Design the small toothed wheel on a drone motor's shaft. Distances run from the shaft's free end toward the motor.

- Shaft: 8 across, with a flat 0.6 deep over the first 8 mm.
- Belt: HTD with 5 mm pitch, 15 wide, running from 9.5 to 24.5. It stands 1.7 above the tooth tips.
- Partner: a plain 42-tooth wheel, 85.4 away, with no flanges, which must turn at 3/7 of this wheel's speed. The belt is therefore guided here alone.
- A loose ring, 14 bore, 32 outside and 3 thick, is available as a guide for the side next to the motor.
- The motor's mounting plate begins at 41.

Torque is 2.4 N m for minutes and 3.5 N m for up to 30 seconds, at 11,700 rpm, in dusty air. The wheel must come off the shaft for service. Two go on each aircraft, so 80 a year.

The ratio gives 42 × 3/7 = 18 teeth, with tips 27.5 across. About 7.7 teeth are in mesh, so the peak pull of 3.5 N m / 14.3 mm = 245 N puts some 32 N on each.

The teeth are 16 wide for the 15 belt. One flange, 32 across, is turned in one piece with the wheel, and stands 0.5 above the belt's back. The other side stays open, so that the mill can cut the grooves from that end; a seat of 14.06 then takes the loose ring as a press fit. Its 0.06 of grip squeezes the 8.02 bore under the ring by some 0.03, to 7.99, which would jam on the shaft of 8. So the bore is reamed to 8.02 again once the ring is on, with a carbide reamer, since the wheel is anodised by then. That bares the metal only under the ring, where no belt runs.

A hub 20 across and 9 long reaches the shaft's free end. Its M4 set screw lies 3.9 from that end, on the flat, and has 6 mm of wall for its thread. The screw lets the wheel come off again.

I use 7075-T6, turned and then grooved. Anodising protects the teeth against belt wear and dust.

CAD program (CadQuery, mm):

```python
"""Motor pulley. z = 0 is where the teeth begin, 9 from the shaft's free end; z runs toward the motor."""

import math
import cadquery as cq

SMALL_TEETH = 18
BELT_WIDTH = 15
MOTOR_FLANGE_D = 32
FLANGE_SEAT = 14
FLANGE = 3
GROOVES = {5: (3.2, 0.55), 3: (1.9, 0.3)}
MOTOR_SHAFT = 8


def polar(r, angle):
    return cq.Vector(r * math.cos(math.radians(angle)), r * math.sin(math.radians(angle)), 0)


def pulley_r(teeth, pitch):
    """The tip radius of an HTD pulley."""
    return teeth * pitch / (2 * math.pi) - {5: 0.57, 3: 0.38}[pitch]


def groove_lips(teeth, pitch):
    """The radius on which a groove and its lips have their centres, and the angle from the one to the others."""
    d, lip = GROOVES[pitch]
    r = pulley_r(teeth, pitch) - lip
    return r, 2 * math.degrees(math.asin((d / 2 + lip) / 2 / r))


def pulley_outline(teeth, pitch):
    """The HTD form: each round groove flares into two rounded lips, so that the belt's teeth roll in."""
    (d, lip), (r, flare), tip, step = GROOVES[pitch], groove_lips(teeth, pitch), pulley_r(teeth, pitch), 360 / teeth
    start = polar(tip, -flare)
    sketch = cq.Workplane("XY").moveTo(start.x, start.y)
    for a in (k * step for k in range(teeth)):
        middle, flanks = polar(r, a), []
        for s in (-1, 1):
            centre = polar(r, a + s * flare)
            outward = polar(1, a + s * flare)
            inward = (middle - centre).normalized()
            flanks.append([centre + way.normalized() * lip for way in (outward, outward + inward, inward)])
        sketch = (
            sketch.threePointArc(flanks[0][1], flanks[0][2])
            .threePointArc(polar(r - d / 2, a), flanks[1][2])
            .threePointArc(flanks[1][1], flanks[1][0])
            .threePointArc(polar(tip, a + step / 2), polar(tip, a + step - flare))
        )
    return sketch.close()


def belt_grooves(teeth, pitch, width):
    """The waste between the teeth and an oversize blank."""
    return (
        cq.Workplane("XY")
        .circle(pulley_r(teeth, pitch) + pitch)
        .extrude(width)
        .cut(pulley_outline(teeth, pitch).extrude(width))
    )


def small_pulley_blank(tip, wide, bore, hub_d, hub):
    """A flange and a hub lie under z = 0, the teeth above, and then a seat for the second flange."""
    rim, r = MOTOR_FLANGE_D / 2, bore / 2 + 0.01
    top = wide + FLANGE
    profile = [
        (r + 0.3, -hub),
        (hub_d / 2 - 0.4, -hub),
        (hub_d / 2, 0.4 - hub),
        (hub_d / 2, -1.2),
        (rim, -1.2),
        (rim, 0),
        (tip, 0),
        (tip, wide),
        (FLANGE_SEAT / 2 + 0.03, wide),
        (FLANGE_SEAT / 2 + 0.03, top),
        (r + 0.3, top),
        (r, top - 0.3),
        (r, 0.3 - hub),
    ]
    return cq.Workplane("XZ").polyline(profile).close().revolve(360, (0, 0, 0), (0, 1, 0))


MOTOR_PULLEY = (SMALL_TEETH, 5, BELT_WIDTH + 1, MOTOR_SHAFT, 20, 9)


def pulley_screw_z(hub):
    """Midway between the flange and the hub's end, or nearer the flange where the hub is short."""
    return -min(0.6 + hub / 2, hub - 3.2)


def small_pulley(teeth, pitch, wide, bore, hub_d, hub):
    screw = (
        cq.Workplane("YZ", origin=(hub_d / 2, 0, pulley_screw_z(hub)))
        .circle(4 / 2)
        .extrude(-((hub_d - bore) / 2 + 0.9))
    )
    return (
        small_pulley_blank(pulley_r(teeth, pitch) + 1, wide, bore, hub_d, hub)
        .cut(belt_grooves(teeth, pitch, wide))
        .cut(screw)
    )


# The bore is drawn at its final 8.02, to which it is reamed again once the loose ring is pressed on
result = small_pulley(*MOTOR_PULLEY)
```
